A robot gripper's box is open at the front. Close it with a panel that also carries the air valve and a sensor. Take the middle of the panel's top edge as zero, y upward.

The panel screws to the edges of two end plates, each 12 mm thick and 166 mm high, whose M5 threads lie at x = ±99, y = -45 and -125. Outside it sits the valve block, 150 x 44 mm, centred at y = -80, held by two M5 at x = ±66 that go in from inside the box. Hoses and wires enter the block's back anywhere within x = ±50 and 6 mm above or below its centre line. Two sensor holders need M4 screws at x = -84, y = -82 and -140.

Valve and fittings weigh about 0.6 kg, the sensor and its holders 0.17 kg, and all of them see the robot's accelerations. Oil mist outside. One for each gripper, so 1,500 a year.

The load is small: 0.77 kg at three times its weight is 23 N. What matters is one flat piece with all its holes in the right place, so it is laser cut from 5 mm 6061-T6 in a single operation, with no drilling. It is 210 mm wide and 166 mm high, flush with the outer faces of the end plates.

Hoses and wires pass through one window, 112 x 28 mm, instead of a hole for each fitting. The valve block covers it with 8 mm to spare above and below and 19 mm at each end, which keeps most of the mist out. Between the window and each valve screw hole there remain 7 mm of plate.

The end-plate screws sit in the middle of their 12 mm edges. That leaves 3.2 mm outside each 5.5 mm hole, enough for screws that only hold a panel.

The model, in FreeCAD:

```python
"""Valve plate."""

import FreeCAD as App
import Part
from FreeCAD import Vector

CLEARANCE = {3: 3.4, 4: 4.5, 5: 5.5, 6: 6.6, 8: 9, 10: 11, 12: 13.5, 16: 17.5}


def grid(xs, ys):
    return tuple((x, y) for x in xs for y in ys)


def oblong(x0, x1, y0, y1, r, thick):
    """A block on z = 0 whose upright edges are rounded."""
    block = Part.makeBox(x1 - x0, y1 - y0, thick, Vector(x0, y0, 0))
    return block.makeFillet(r, [e for e in block.Edges if e.BoundBox.ZLength > thick / 2])


BOX_X = 93
BOX_DROP = 166
PLATE_THICK = 12
SIDE_THICK = 5
SIDE_SCREWS = (-45, -125)
VALVE_Z = -80
PROBE_X, PROBE_HOLDERS = -84, (-82, -140)


def plate(outline, thick, drilled=(), windows=()):
    """A flat piece on z = 0. drilled: pairs of spots and a diameter."""
    holes = [Part.makeCylinder(d / 2, thick, Vector(x, y, 0)) for spots, d in drilled for x, y in spots]
    return oblong(*outline, thick).cut(holes + [oblong(*window, thick) for window in windows])


VALVE_SCREWS = grid([-66, 66], [0])


def shifted(spots, by):
    return tuple((x + by[0], y + by[1]) for x, y in spots)


drilled = [(shifted(VALVE_SCREWS, (0, VALVE_Z)), CLEARANCE[5]), (grid([PROBE_X], PROBE_HOLDERS), CLEARANCE[4])]
windows = [(-56, 56, VALVE_Z - 14, VALVE_Z + 14, 5)]

middle = BOX_X + PLATE_THICK / 2

result = plate((-BOX_X - PLATE_THICK, BOX_X + PLATE_THICK, -BOX_DROP, 0, 2), SIDE_THICK,
               [(grid([-middle, middle], SIDE_SCREWS), CLEARANCE[5]), *drilled], windows)
Part.show(result)
```
